A servo in a robot's arm drives a belt from a small pulley on its shaft. The shaft shouldn't take the belt's pull alone, so we want a support for the pulley's free end.

The datum is the servo's face at the shaft, z along it, mm. The servo is fixed to a carriage whose top is at z 4. The carriage has a 4.2 hole at (-10, 14.5), and at (10, 14.5) a slot as wide and 1 longer in x. The pulley's teeth run from z 4.2 to 14.2; the belt goes round them at 12.3 radius, and leaves toward -y for a larger pulley, so its two runs spread: one leans 10.8° outward, the other 4.7°. The steeper one is at -x in right arms and at +x in left ones. The pulley then has a 10 mm journal, z 14.7 to 19.7, for a 10 x 19 x 5 bearing.

Two M3 screws at x ±17.5 stand in the arm's frame and clamp the carriage. While they are loose, carriage, servo and your part slide together by 1 mm each way in y. The belt pulls with up to 272 N. We build 40 a year.

The support must reach round a running belt, so it is a horseshoe: a wall from 13.8 to 21.2 mm radius, 1.5 mm clear of the belt round the pulley and open toward -y where the belt leaves. A deck closes it from z 14.7 to 19 and carries a 25 mm boss with the bearing.

The legs make room for the spreading belt: at their ends, y -5.5, its steeper run is 13.5 mm out. Straight faces at 13.8 would leave it 0.3 mm, which the pegs' play and the print's error can use up. So the inner faces of both legs flare below the deck, from x ±13.8 at y 0 to ±15 at y -5.5, which leaves the belt 1.3 mm and the screws' slots a wall of 1.7 mm. With both legs alike, one part serves right and left arms.

It needs no screws of its own. The two M3 screws pass down through its legs and clamp it together with the carriage. Their slots allow the 1 mm each way for tensioning.

Two printed pegs place it on the carriage. One fits the hole and the other the slot, so small errors in their spacing don't jam it, yet the bearing stays in line with the shaft.

The bearing's seat is reamed, with 0.03 mm of play for bonding. Sintered nylon suits the closed deck over a hollow, with pegs below and a boss above: no face has to lie flat on a printer's bed.

The model, in FreeCAD:

```python
"""Pulley bridge."""

import FreeCAD as App
import Part
from FreeCAD import Vector

BOND = 0.03  # play of a bearing's ring in a reamed or bored nylon seat, or on a journal that is nylon or can't be pressed in; epoxy fills it
DRILL_POINT = 0.6  # depth to radius
LEAD = 0.5  # lead-in chamfers
BEARINGS = {"6800": (10, 19, 5)}
CARRIAGE = 4
BRIDGE_RADII = (13.8, 21.2)
BRIDGE_HIGH = 19
BRIDGE_PEGS = ((-10, 14.5), (10, 14.5))
CARRIAGE_SCREWS = [Vector(s * 17.5, 0, BRIDGE_HIGH) for s in (-1, 1)]  # the seats of their heads
PEG_D = 4
BELT_TAKE_UP = 1  # each way, in the carriage's slots
PULLEY_SEAT = 14.7


def rod(d, a, b, x=0, y=0):
    return Part.makeCylinder(d / 2, b - a, Vector(x, y, a))


def spigot(d, root, tip, x, y, lead=LEAD):
    """A journal with a lead-in at its tip."""
    point = Part.makeCone(d / 2 - lead, d / 2, lead, Vector(x, y, tip))
    return rod(d, tip + lead, root, x, y).fuse(point)


def seat(size, z, deep, lead=LEAD):
    """A bearing seat, open downwards. It is reamed, and its floor is the drill's cone, which bears on the outer ring alone."""
    r = (BEARINGS[size][1] + BOND) / 2
    return [
        Part.makeCone(r + lead, r, lead, Vector(0, 0, z)),
        Part.makeCylinder(r, deep, Vector(0, 0, z)),
        Part.makeCone(r, 0, DRILL_POINT * r, Vector(0, 0, z + deep)),
    ]


def race(size, share):
    """The diameter that lies this share of the way from a bearing's bore to its outside."""
    inside, outside, _ = BEARINGS[size]
    return inside + share * (outside - inside)


def carriage_slots():
    slots = []
    for at in CARRIAGE_SCREWS:
        slot = Part.makeBox(3.4, 2 * (1.7 + BELT_TAKE_UP), at.z, Vector(at.x - 1.7, -1.7 - BELT_TAKE_UP, 0))
        upright = [e for e in slot.Edges if abs(e.BoundBox.ZLength - at.z) < 0.01]
        slots.append(slot.makeFillet(1.6, upright))
    return slots


def belt_way(inner, leg, flare):
    right, left = Vector(inner, 0, 0), Vector(-inner, 0, 0)
    arc = Part.Arc(right, Vector(0, inner, 0), left).toShape()
    sides = Part.makePolygon([left, Vector(-inner - 2 * flare, 2 * leg, 0), Vector(inner + 2 * flare, 2 * leg, 0), right])
    return Part.Face(Part.Wire([arc] + sides.Edges)).extrude(Vector(0, 0, PULLEY_SEAT))


def make_pulley_bridge():
    """Stands on the carriage, outside the belt, and carries the bearing on the pulley's free end."""
    (inner, outer), leg, flare = BRIDGE_RADII, -5.5, 1.2  # the legs' inner faces lie so much further out at their ends, clear of the spreading belt
    room = Part.makeBox(2 * outer + 2, outer - leg + 1, BRIDGE_HIGH + 2, Vector(-outer - 1, leg, 0))
    bridge = rod(2 * outer, CARRIAGE, BRIDGE_HIGH).common(room)
    bridge = bridge.fuse(rod(25, PULLEY_SEAT, BRIDGE_HIGH + 3)).removeSplitter()
    bridge = bridge.cut(belt_way(inner, leg, flare))  # way of the belt
    for slot in carriage_slots():
        bridge = bridge.cut(slot)
    for x, y in BRIDGE_PEGS:
        bridge = bridge.fuse(spigot(PEG_D, CARRIAGE, CARRIAGE - 3, x, y))
    for tool in seat("6800", PULLEY_SEAT, 5, 0.3):
        bridge = bridge.cut(tool)
    bridge = bridge.cut(rod(race("6800", 0.7), PULLEY_SEAT, BRIDGE_HIGH + 3))
    return bridge.removeSplitter()


result = make_pulley_bridge()
Part.show(result)
```
